- Keeps a gear on the end of its shaft in a robot's wrist; three places use it.
- Datum: the gear's end face.
- The gear's bore is 24 mm. Its keyway, 8 mm wide, opens in the end face and reaches 15.3 mm from the axis. The shaft ends 0.5 to 6 mm below the face and has an M8 thread.
- In the tightest place the face lies at the bottom of a 32 mm recess. The part and the 8 mm high screw head together have 14 mm of depth.
- The screw's head is 13 mm across.
- Clamp force to carry: 3 kN, well above the gears' thrust of about 0.2 kN.
- Runs in grease, at up to 3,000 rpm.
- 4,500 a year in all.

The part has to bridge from a 13 mm screw head to the rim of a 24 mm bore. A disc 30 mm across overlaps the gear by 3 mm all round, except across the 8 mm keyway, and still drops into the 32 mm recess, so one size serves all three places. The 9 mm hole passes the M8 screw.

Thickness follows from the clamp force, which tries to dish the disc. The force goes in at about 5.5 mm radius and out at 13.5 mm, so the twist is 3,000 × 8 / 2π = 3,800 N·mm. At 4 mm thick the edge of the hole sees 3,800 / (4² / 6 × ln(15 / 4.5)) / 4.5 = 264 MPa, which C45 bears. The screw must therefore not be tightened to its own full strength.

It is turned and parted off from bar, so both faces come out flat and square to the hole.

The model, in CadQuery:

```python
"""End washer."""

import cadquery as cq

LEAD_IN = 0.8
CLEARANCE = {4: 4.5, 5: 5.5, 6: 6.6, 8: 9, 10: 11, 12: 13.5, 16: 17.5, 20: 22}

result = (
    cq.Workplane("XY")
    .circle(30 / 2)
    .circle(CLEARANCE[8] / 2)
    .extrude(4)
    .edges("%CIRCLE")
    .chamfer(LEAD_IN)
)
```
